A steel pin has to be anchored in the blind hole of a porcelain insulator head so that it holds 70 kN pulling straight out. Measured from the hole's floor, the hole is 45 mm across at 8 mm and narrows to 39 mm at 50 mm, where it opens toward the outside; its wall is gritted. Bitumen on the grit and on the pin's zinc lets the filling give and slide. The pin stands on a 3 mm cushion, 24 mm across. It is 30 mm across at 6 mm and tapers to a 16.3 mm shank by about 30 mm. Hole sizes may stray by 3%. The joint lives outdoors from −40 to 60 °C, and 500,000 are made a year, with the hole facing up during assembly.

The filling has to take up the scatter of a fired hole and work in compression, so Portland mortar is dosed into the upturned hole and the pin is sunk into it. It sets to the shape of both neighbours: about 7 mm thick round the flare and 11 mm round the shank at the free face.

That face is level and 49 mm from the floor, just inside the narrowest part of the hole. The mortar thus fills nearly the whole inward-widening length and cannot slide out as a plug. Over the 41 mm of wall up to the widest point, 70 kN makes a mean shear of 70,000 / (π × 42 × 41) = 13 MPa on the grit.

The flare presses harder: 70,000 / 504 mm² = 139 MPa before friction. The mortar is confined there, but the joint must be proved on samples.

CAD program (OpenSCAD, mm):

```openscad
// Inner cement. The hole's floor is at z = 96 and the hole opens downward, so a depth from the floor is 96 - z.

$fn = 180;

HOLE_TOP = 96;
HOLE_R = 8;
HOLE = [[29.5, 35, 4], [25.5, 46, -6], [14.5, HOLE_TOP - HOLE_R, HOLE_R], [0, HOLE_TOP, 0]];  // dovetailed
PAD_D = 24;
PAD_T = 3;
CEMENT_Z = 47;  // free face of the inner cement
SHANK_D = 16.3;
END_R = 50;
EDGE_R = 3;
FLARE_D = 32;  // buried head, which wedges in the cement
FLARE_H = 22;
FLARE_R = 30;
PIN_TOP = HOLE_TOP - PAD_T;
ARC_STEPS = 24;
eps = 0.01;

// Direction of the left normal of the straight run from one round to the next.
function left(a, b) =
    let (span = [b[0] - a[0], b[1] - a[1]])
    atan2(span[1], span[0]) + acos((b[2] - a[2]) / norm(span));

// Lines and arcs around a closed row of rounds, each [x, y, radius].
function contour(rounds) =
    let (n = len(rounds))
    [for (i = [0 : n - 1])
        let (
            b = rounds[i],
            start = left(rounds[(i + n - 1) % n], b),
            turn = (left(b, rounds[(i + 1) % n]) - start + 900) % 360 - 180,
            steps = b[2] == 0 ? 0 : ARC_STEPS
        )
        for (k = [0 : steps])
            let (t = start + turn * k / ARC_STEPS)
            [b[0] - b[2] * cos(t), b[1] - b[2] * sin(t)]];

// Section of the shank and its flared head.
module pin() {
    dome_centre = PIN_TOP - sqrt(pow(END_R, 2) - pow(PAD_D, 2) / 4);  // the domed head sinks into the cork
    dome = [for (r = [-FLARE_D / 2 : FLARE_D / 2]) [r, dome_centre + sqrt(pow(END_R, 2) - r * r)]];
    shank_z = CEMENT_Z - 2 * EDGE_R;
    offset(r = EDGE_R) offset(delta = -EDGE_R)  // head
        offset(r = -FLARE_R) offset(delta = FLARE_R)  // root of the flare
            polygon(concat(dome, [
                [SHANK_D / 2, PIN_TOP - FLARE_H],
                [SHANK_D / 2, shank_z],
                [-SHANK_D / 2, shank_z],
                [-SHANK_D / 2, PIN_TOP - FLARE_H]
            ]));
}

// Section of the pad on top of the pin.
module pad() {
    translate([-PAD_D / 2, PIN_TOP])
        square([PAD_D, PAD_T + eps]);
}

module cement() {
    rotate_extrude()
        difference() {
            intersection() {
                polygon(contour(concat([[0, 0, 0]], HOLE)));
                translate([0, CEMENT_Z])
                    square(HOLE_TOP);
            }
            pin();
            pad();
        }
}

cement();
```
